We need the piece that guides three sliding jaws on top of an air cylinder. Heights are in mm from the cylinder's top face.

The steel jaws lie at 90, 210 and 330°. Each is an inverted T: foot 12 wide and 4.94 thick with its sole at 3.03, neck 5.94 wide. The foot reaches from radius 6.8 to 23.8 when open and slides 3 inward. A finger loads it with up to 130 N radially, at height 32.

A wedge goes in from above: hub 11 diameter, three arms 5.5 wide out to radius 11. Its top rises to 11; its arms sink to −0.7 and its hub to −4.7. A 25 mm cover closes it in, with three M2 screws on 16, midway between the jaws.

The cylinder offers a pocket 27 wide and 5 deep, three M4 threads on 34.5 at 30, 150 and 270°, and a 2.5 dowel at 0° on that circle, standing 2.5 proud. Stay inside a 55 mm circle. Dry, greased, 150 cycles a minute. 1,000 a year.

Tipping is the main load. A finger's 130 N acts 26.5 mm above the foot's middle, so 3.4 N m must go into floor and ledges. Long guides matter more than thick ones.

I therefore open only an 11.6 mm hole for the hub and three 6.2 mm windows for the arms. Floors and ledges then carry each jaw over about 15 mm.

The head is 7075, turned, milled and hard anodised, because steel slides directly on it. Its 12 mm are 3 of floor, 5 of slot and 4 of roof. The neck slot is 6 mm, which leaves 0.06 mm of play before coating. The foot's slot is 12.3 mm wide, so its sides never rub. All slots run out to the 48.5 mm rim, where the cutter enters.

A 26.94 mm spigot centres the head. The dowel's hole is a radial slot, so it sets only the angle. Counterbores sink the M4 heads.

The model, in CadQuery:

```python
"""Guide head."""

from math import cos, radians, sin
import cadquery as cq

M2 = (2, 0.4, 1.6)
MOUTH = 0.15  # chamfer of the counterbores and the dowel's slot
EDGE, LEAD = 0.5, 0.3  # chamfers of outer edges, and of seats and spigots
JAW_ANGLES = (90, 210, 330)
SCREW_ANGLES = tuple(a - 60 for a in JAW_ANGLES)
POCKET_D = 27
HEAD_D, HEAD_H = 48.5, 12
SPIGOT_D, SPIGOT_H = POCKET_D - 0.06, 2
SLOT_Z, SLOT_W, SLOT_H, NECK_SLOT_W = 3, 12.3, 5, 6  # T-slots
LEDGE_EDGE = 0.25  # clears the corner that the wheel leaves at the root of a jaw's neck
HEAD_BORE_D = 11.6  # passes the wedge's hub; floors and ledges run in to it and carry a jaw over 15 mm
WINDOW_W, WINDOW_REACH, WINDOW_R = 6.2, 12, 1.6  # windows in the slots' floors that the wedge's arms sink into
NECK_LEAD_R = 9.5  # under the cover the slots are chamfered so far out, to lead the wedge's arms in
TAP_ROOM_D, TAP_ROOM_R = 12, 3.4  # the T-slot cutter makes room under the cover screws' threads
HEAD_PCD, SCREW_HOLE_D, CBORE_D, CBORE_H = 34.5, 4.5, 7.8, 4.4
DOWEL_D = 2.5
DOWEL_ANGLE = 0
DOWEL_SLIP_D = DOWEL_D + 0.1
DOWEL_IN_HEAD = 3
DOWEL_SLOT_L = 3.2  # a radial slot, so that the dowel leaves the centring to the spigot
COVER_D = 25
RECESS_D, RECESS_H = COVER_D + 0.5, 0.6  # its seat in the head, 0.4 over the lifted wedge
COVER_PCD = 16
CONE_RELIEF_D = 2.8  # the screws' cones reach 0.2 into the head and stay clear of it


def polar(r, angle):
    return (r * cos(radians(angle)), r * sin(radians(angle)))


r, spigot, bore = HEAD_D / 2, SPIGOT_D / 2, HEAD_BORE_D / 2
neck, ledge, recess = NECK_SLOT_W / 2, SLOT_Z + SLOT_H, HEAD_H - RECESS_H
head = (
    cq.Workplane("XZ")
    .polyline([
        (bore + LEAD, recess), (bore, recess - LEAD), (bore, LEAD - SPIGOT_H), (bore + LEAD, -SPIGOT_H),
        (spigot - LEAD, -SPIGOT_H), (spigot, LEAD - SPIGOT_H), (spigot, 0),
        (r - EDGE, 0), (r, EDGE), (r, HEAD_H - EDGE), (r - EDGE, HEAD_H),
        (RECESS_D / 2, HEAD_H), (RECESS_D / 2, recess),
    ])
    .close()
    .revolve(360, (0, 0, 0), (0, 1, 0))
)

# T-slots
slot = (
    cq.Workplane("YZ")
    .polyline([
        (0, SLOT_Z), (SLOT_W / 2, SLOT_Z), (SLOT_W / 2, ledge), (neck + LEDGE_EDGE, ledge),
        (neck, ledge + LEDGE_EDGE), (neck, HEAD_H), (0, HEAD_H),
    ])
    .mirrorY()
    .extrude(HEAD_D)
)
# Windows and lead-ins for the wedge's arms
window = (
    cq.Workplane("XY", origin=(0, 0, -SPIGOT_H))
    .box(WINDOW_REACH, WINDOW_W, SPIGOT_H + SLOT_Z, centered=(False, True, False))
    .edges("|Z")
    .fillet(WINDOW_R)
)
lead_in = (
    cq.Workplane("XY")
    .center(NECK_LEAD_R / 2, 0)
    .slot2D(NECK_LEAD_R + NECK_SLOT_W + 2 * LEAD, NECK_SLOT_W + 2 * LEAD)
    .extrude(2 * LEAD, taper=45)
    .rotate((0, 0, 0), (1, 0, 0), 180)
    .translate((0, 0, recess))
)
for a in JAW_ANGLES:
    for tool in (slot, window, lead_in):
        head = head.cut(tool.rotate((0, 0, 0), (0, 0, 1), a))

# Head screws, cover screws and dowel
head = (
    head.copyWorkplane(cq.Workplane("XY", origin=(0, 0, HEAD_H)))
    .pushPoints([polar(HEAD_PCD / 2, a) for a in SCREW_ANGLES])
    .cboreHole(SCREW_HOLE_D, CBORE_D, CBORE_H)
    .faces(">Z")
    .edges(cq.selectors.RadiusNthSelector(0))
    .chamfer(MOUTH)
)
for a in SCREW_ANGLES:
    head = head.cut(
        cq.Workplane("XY", origin=(0, 0, SLOT_Z))
        .center(*polar(TAP_ROOM_R, a))
        .circle(TAP_ROOM_D / 2)
        .extrude(SLOT_H)
    )
head = (
    head.copyWorkplane(cq.Workplane("XY", origin=(0, 0, recess)))
    .pushPoints([polar(COVER_PCD / 2, a) for a in SCREW_ANGLES])
    .cskHole(M2[0], CONE_RELIEF_D, 90, recess - ledge)
)
x, y = polar(HEAD_PCD / 2, DOWEL_ANGLE)
head = head.cut(
    cq.Workplane("XY")
    .center(x, y)
    .slot2D(DOWEL_SLOT_L, DOWEL_SLIP_D, DOWEL_ANGLE)
    .extrude(DOWEL_IN_HEAD)
)
head = (
    head.edges(cq.selectors.BoxSelector(
        (x - DOWEL_SLOT_L, y - DOWEL_SLOT_L, -0.1), (x + DOWEL_SLOT_L, y + DOWEL_SLOT_L, 0.1)))
    .chamfer(MOUTH)
)

result = head
```
